Datum: port axis, with y = 0 at the panel gasket; mm.

- Frames the mouth of a module port and gives the panel's conductive gasket a flat, unbroken face, 0.7 wide or more all round.
- Must leave 18.65 x 8.8 open for the module.
- Port shell: 19.25 x 9.4 outside, 0.25 springy sheet, front edge y = 0.65. Holes 1.5 x 0.9, short side along y, centred y = 2.35: two on top at x = ±4.35, one mid-height in each side.
- Foil gaskets wrap the shell's edge on all four sides. Their folds reach forward to y = 0.6 and 0.25 outside the shell; 0.05 foil covers the holes' surroundings. Below, the foil is 16.8 wide.
- Pushed on from the front; must stay on without tools or heat.
- Host board: top 5.3 below the axis, edge at y = 2.0. Heat sink above the shell starts at y = 4.3. Next port 25 away.
- 200,000 yearly.

An unbroken face with closed corners points to a casting. Hot-chamber zinc fills thin frames at this volume, and nickel plating keeps the contact faces conductive. The outside is 22.1 x 12.8 mm with one degree of draft. It sits 0.4 mm above the port's axis, so less hangs below the board's top. The front's flat is 1.1 mm wide at the bottom and 0.85 at its narrowest, at the notches in the sides.

A lip 0.6 mm deep covers the foil folds, and the seat behind it bears on them. Two small ribs support the shell's lower corners beside the foil.

Four lugs reach back over the holes, each with a peg 1.2 mm wide and 0.3 high. A 45 degree ramp at the peg's rear rides over the fold while the sheet springs in about 0.5 mm; its square front then holds, with 0.15 mm of play. Notches through the frame let the die reach the pegs. The catch is only a sheet's thickness deep, so its pull-off force needs testing.

CAD program (CadQuery, mm):

```python
"""Collar. About the port's axis. Roof and walls spring in under its pegs, which snap through the gaskets into their holes."""

import cadquery as cq

SIDES = (-1, 1)  # left, right
CORNER = 0.15
SHEET = 0.25
PORT_H = 8.9
FLOOR = 0.85
HOOK_Y = 0.85
ROWS = 19
INNER = (ROWS - SHEET) / 2
OUTER = (ROWS + SHEET) / 2
MIDDLE = FLOOR + PORT_H / 2
ROOF = FLOOR + PORT_H + SHEET
FOIL = 0.05
FOIL_R = 0.2
BULGE = 2 * (FOIL_R + FOIL) - SHEET  # its fold stands so far off the sheet
PEGS = (-4.35, 4.35)
HOOK_HOLE = 1.5
COLLAR_W, COLLAR_H, COLLAR_D, COLLAR_R, COLLAR_RISE, COLLAR_EDGE, DRAFT = 22.1, 12.8, 1.5, 1.3, 0.4, 0.25, 1
MOUTH, MOUTH_LEAD, LIP = (2 * (INNER - FOIL), PORT_H - 2 * FOIL), 0.2, HOOK_Y - FOIL_R - FOIL  # the lip covers the gaskets' folds
SEAT_X, SEAT_Z, SEAT_R = OUTER + BULGE, ROOF - MIDDLE + BULGE, 0.4  # the seat bears on those folds
GRIP = 0.03  # the lugs bear on the hooks; the top pair keeps the roof sprung in so far
SKIN_X, SKIN_Z = OUTER + FOIL, ROOF - MIDDLE + FOIL - GRIP
RIB_X, RIB_W = 9.1, 0.8  # two ribs bear under the floor's corners
LUG_W, LUG_TIP_W, LUG_END, NOTCH = 2.6, 1.7, 2.8, BULGE
PEG_Y, PEG_W, PEG_H, PEG_LAND, PEG_HOLE = HOOK_Y + HOOK_HOLE, 1.2, 0.3, 0.2, (1.5, 0.9)  # a ramped peg under each lug
PEG_PLAY = 0.15  # the pegs drop in so far before the collar is home
PEG_FROM = PEG_Y - PEG_HOLE[1] / 2 + PEG_PLAY
LUGS = [*[(cq.Location((x, 0, SKIN_Z)), COLLAR_H / 2 + COLLAR_RISE - SKIN_Z) for x in PEGS],  # place on the hook, the frame's height over it
        *[(cq.Location((side * SKIN_X, 0, 0), (0, 1, 0), 90 * side), COLLAR_W / 2 - SKIN_X) for side in SIDES]]


def rounded(width, height, radius):
    """A rectangle with rounded corners."""
    return cq.Sketch().rect(width, height).vertices().fillet(radius)


def lug(bar):
    """A lug behind the collar, with its peg: square at the front; the ramp at its rear begins above the gasket's fold."""
    peg = (
        cq.Workplane("XY", origin=(0, PEG_Y + PEG_PLAY, 0))
        .rect(PEG_W, PEG_HOLE[1])
        .extrude(-PEG_H)
        .edges("|Z")
        .fillet(CORNER)
    )
    profile = (
        cq.Workplane("YZ")
        .polyline([(COLLAR_D - CORNER, NOTCH), (PEG_FROM, 0), (PEG_FROM, -PEG_H), (PEG_FROM + PEG_LAND, -PEG_H), (LUG_END, NOTCH),
                   (LUG_END, bar - 0.1), (COLLAR_D, bar)])
        .close()
        .extrude(LUG_W / 2, both=True)
    )
    return (
        cq.Workplane("XY")
        .polyline([(LUG_W / 2, LIP), (LUG_W / 2, COLLAR_D), (LUG_TIP_W / 2, LUG_END),
                   (-LUG_TIP_W / 2, LUG_END), (-LUG_W / 2, COLLAR_D), (-LUG_W / 2, LIP)])
        .close()
        .extrude(bar)
        .edges("|Z")
        .edges(">Y")
        .fillet(0.4)
        .union(peg)
        .intersect(profile)
    )


collar = (
    cq.Workplane("XZ", origin=(0, COLLAR_D, COLLAR_RISE))
    .placeSketch(rounded(COLLAR_W, COLLAR_H, COLLAR_R))
    .extrude(COLLAR_D, taper=DRAFT)
    .faces("<Y")
    .edges()
    .fillet(COLLAR_EDGE)
)

mouth = cq.Workplane("XZ", origin=(0, COLLAR_D, 0)).placeSketch(rounded(*MOUTH, CORNER)).extrude(COLLAR_D)
collar = (
    collar.cut(mouth)
    .faces("<Y")
    .edges(cq.selectors.BoxSelector((-INNER, -CORNER, -PORT_H / 2), (INNER, CORNER, PORT_H / 2)))
    .chamfer(MOUTH_LEAD)
)

seat = cq.Workplane("XZ", origin=(0, COLLAR_D, 0)).placeSketch(rounded(2 * SEAT_X, 2 * SEAT_Z, SEAT_R)).extrude(COLLAR_D - LIP)
collar = (
    collar.cut(seat)
    .faces(">Y")
    .edges(cq.selectors.BoxSelector((-SEAT_X - CORNER, LIP, -SEAT_Z - CORNER), (SEAT_X + CORNER, 2 * COLLAR_D, SEAT_Z + CORNER)))
    .chamfer(CORNER)
)

for side in SIDES:
    rib = (
        cq.Workplane("YZ", origin=(side * RIB_X, 0, -SEAT_Z))
        .polyline([(LIP, 0), (COLLAR_D - CORNER, 0), (COLLAR_D - CORNER - BULGE, BULGE), (LIP, BULGE)])
        .close()
        .extrude(RIB_W / 2, both=True)
    )
    collar = collar.union(rib)

# the notch lets the die reach the peg
notch = cq.Workplane("XY", origin=(0, 0, NOTCH - COLLAR_D)).box(LUG_W, COLLAR_D, COLLAR_D, centered=(True, False, False))
for place, bar in LUGS:
    collar = collar.cut(notch.val().moved(place)).union(lug(bar).val().moved(place))

result = collar
```
